This part is the foot of a garden shelter's wooden post and ties it to the ground.

The post is 115 mm square with 3 mm rounded edges. Each face has a pilot hole for a 4.8 mm screw, on its centreline and 34 mm above the post's end. Ground stakes have an 8 mm shank and a 16 mm head, and are driven straight down beside the post. On a deck or slab, anchors of the same size replace them, up to four per foot.

Snow presses down with 2.2 kN. In wind two stakes hold back about 0.4 kN of lift. The foot lies on wet soil for years, and the post's end grain must be able to drain. Volume: 20,000 a year.

A flat plate with upturned tabs does the whole job in one piece of 3 mm S235 steel, made in a progressive die. The tabs are cut from the metal under the post and bent up. That leaves a cross-shaped window, 132 mm long and 34 wide in each arm, through which the end grain drains.

The post still stands on four corners of about 40 x 40 mm: 2,200 N/6,400 mm² = 0.34 MPa.

Facing tabs are 116 mm apart, 0.5 mm clear of the post on each side. They are 26 wide and 46 high, with a 5.5 mm hole 37 above the ground, which meets the pilot above the 3 mm plate.

Four 10 mm holes sit 67 mm out from the centre in both directions, so a stake's head clears the post's corner. The plate is 157 mm square, which leaves 6.5 mm of steel outside each hole. Zinc under powder coat protects it from the wet ground.

CAD program (CadQuery, mm):

```python
"""Post base."""

import cadquery as cq

PLATE = 3
SCREW_HOLE = 5.5
POST = 115
BASE, TAB_W, TAB_H, TAB_SCREW, TAB_PLAY = 157, 26, 46, 37, 0.5  # the screws stand 7 d above the post's end
STAKE_AT, STAKE_HOLE = 67, 10  # two holes of each base take stakes; all four take anchors on a deck or slab

inside = POST / 2 + TAB_PLAY
root = inside + 2 * PLATE

# the inner radius of the fold is one thickness
tab = (
    cq.Workplane("XZ")
    .moveTo(inside, TAB_H)
    .lineTo(inside, 2 * PLATE)
    .tangentArcPoint((root, 0), relative=False)
    .lineTo(root + 2 * PLATE, 0)
    .lineTo(root + 2 * PLATE, PLATE)
    .lineTo(root, PLATE)
    .tangentArcPoint((inside + PLATE, 2 * PLATE), relative=False)
    .lineTo(inside + PLATE, TAB_H)
    .close()
    .extrude(TAB_W / 2, both=True)
    .edges("|X and >Z")
    .fillet(TAB_W / 3)
)

base = (
    cq.Workplane("XY")
    .rect(BASE, BASE)
    .extrude(PLATE)
    .edges("|Z")
    .fillet(2 * PLATE)
    .faces(">Z")
    .workplane()
    .rarray(2 * STAKE_AT, 2 * STAKE_AT, 2, 2)
    .hole(STAKE_HOLE)
)

# the tabs are cut from under the post, whose end drains through the cross
slot = cq.Workplane("XY").box(2 * root + 4, TAB_W + 8, 4 * PLATE).edges("|Z").fillet(1.5)
for angle in (0, 90):
    base = base.cut(slot.rotate((0, 0, 0), (0, 0, 1), angle))

for angle in range(0, 360, 90):
    base = base.union(tab.rotate((0, 0, 0), (0, 0, 1), angle))

# each screw hole runs through two opposite tabs
for plane in ("XZ", "YZ"):
    screws = (
        cq.Workplane(plane, origin=(0, 0, TAB_SCREW))
        .circle(SCREW_HOLE / 2)
        .extrude(BASE / 2, both=True)
    )
    base = base.cut(screws)

result = base
```
